This cover closes the cable room in the side of a welding robot's turret and holds the cables that leave there. Positions are (across, up) in mm from the lower left screw, seen from inside the turret.

- Flat face: (-8.5, -8.5), (249.5, -8.5), (249.5, 74.5), (207.5, 115.5), (52, 115.5), (-8.5, 78), with rounded corners. The cover must not stand out past it.
- Opening to close: 7 to 234 across, 7 to 100 up, with its upper corners cut off like the face's. At the upper left a 52 mm slot runs on from it through the face's sloping edge, from (-3, 82) to (41, 109). The harness leaves there in a rubber grommet that ends flush with the face, and the cover shuts it in.
- M4 threads: (0, 0), (123, -2), (241, 0), (241, 72), (203, 109), (73, 109), over a rubber gasket.
- Three welding cores leave at (209, 32) in a split grommet made for a 34 mm hole.
- A harness clamp hangs inside on one M5 screw at (85, 24). It takes the harness's pull as the robot turns.
- Workshop dust and spatter.
- 1,000 a year.

The cover is a flat lid that also anchors cables, so it needs stiffness more than strength. I laser-cut it from 3 mm aluminium 5052-H32 and powder coat it. At this volume a cut blank needs no tool, and the outline and all thirteen holes come from one cut.

The outline follows the face, so no edge stands out to catch a sleeve. The six threads of the brief are up to 131 mm apart, and 3 mm of sheet is too limp to keep pressure on the gasket over such a gap: rubber squeezed from 1 to 0.8 mm pushes back with some 8 N/mm, which would bow a 30 mm strip of the sheet by about 1.3 mm over 130 mm. With those six alone, the upper left corner would also lie 50 mm outside the line between its neighbours, and dust could get in there. So the cover has five more M4 holes, at (61, -1), (182, -1), (138, 109), (52, 107) and (0, 60). The last two stand on either side of the grommet's slot. No gap is over 72 mm, where the bow is about 0.12 mm, less than the 0.2 mm squeeze. I ask the turret's designer for an M4 thread 8 mm deep at each of the five, and the gasket's designer for a 4.5 mm hole. The sheet does give the clamp's M5 screw a firm seat.

The screw holes are 4.5 mm for M4 and 5.5 mm for the M5. The grommet's hole is 34 mm and ends 8 mm inside the edge of the opening, so the grommet's lip has room behind the sheet. The piece weighs about 0.23 kg (29,000 mm² × 3 mm × 2.68 g/cm³), light enough to hold in one hand while the first screws go in.

The part in FreeCAD (millimetres):

```python
"""Turret side cover, seen from outside, with its inner face on z = 0.

The brief's (across, up) is (113 - across, 192 + up) here; before flipped(), points are (across - 113, up + 192).
"""

import math
import FreeCAD as App
import Part
from FreeCAD import Vector

CLEAR = {3: 3.4, 4: 4.5, 5: 5.5, 6: 6.6, 8: 9, 10: 11}
PLATE = 3  # covers of sheet


def flipped(points):
    """Side-view points as a plane that looks along +y sees them."""
    return [(-p[0], *p[1:]) for p in points]


WING = [(-125, 180, 12), (140, 180, 12), (140, 268, 14), (96, 311, 14), (-62, 311, 14), (-125, 272, 12)]
CLAMP_EAR = (24, 9)
WING_SCREWS = flipped([(-113, 192), (-52, 191), (10, 190), (69, 191), (128, 192), (128, 264), (90, 301), (25, 301), (-40, 301), (-61, 299), (-113, 252)])  # at most 72 apart, to keep the gasket pressed
WELD_OUTLET, WELD_OUTLET_D = (96, 224), 34  # in the side cover: the welding cable goes its own way from here
TRUNK_CLAMP_AT = (-28, 240)  # the harness's middle in its clamp; the clamp's screw sits CLAMP_EAR[0] lower
TRUNK_CLAMP_SCREW = (TRUNK_CLAMP_AT[0], TRUNK_CLAMP_AT[1] - CLAMP_EAR[0])


def outline(points, grow=0):
    """The face of a convex polygon with rounded corners (u, v, radius), grown by an offset."""
    arcs = []
    for before, here, after in zip(points[-1:] + points[:-1], points, points[1:] + points[:1]):
        corner, radius = Vector(here[0], here[1], 0), here[2]
        a = (Vector(before[0], before[1], 0) - corner).normalize()
        b = (Vector(after[0], after[1], 0) - corner).normalize()
        half = a.getAngle(b) / 2
        inward = (a + b).normalize()
        centre = corner + inward * (radius / math.sin(half))
        reach = radius / math.tan(half)
        scale = (radius + grow) / radius
        start = centre + (corner + a * reach - centre) * scale
        end = centre + (corner + b * reach - centre) * scale
        arcs.append((start, centre - inward * (radius + grow), end))
    edges = []
    for arc, following in zip(arcs, arcs[1:] + arcs[:1]):
        edges.append(Part.Arc(*arc).toShape())
        edges.append(Part.LineSegment(arc[2], following[0]).toShape())
    return Part.Face(Part.Wire(edges))


def pins(d, low, high, points):
    """Cylinders from low to high."""
    return [Part.makeCylinder(d / 2, high - low, Vector(x, y, low)) for x, y in points]


cover = outline(flipped(WING), grow=-3.5).extrude(Vector(0, 0, PLATE))
holes = pins(CLEAR[4], -1, PLATE + 1, WING_SCREWS)
holes += pins(WELD_OUTLET_D, -1, PLATE + 1, flipped([WELD_OUTLET]))
holes += pins(CLEAR[5], -1, PLATE + 1, flipped([TRUNK_CLAMP_SCREW]))

result = cover.cut(holes)
Part.show(result)
```
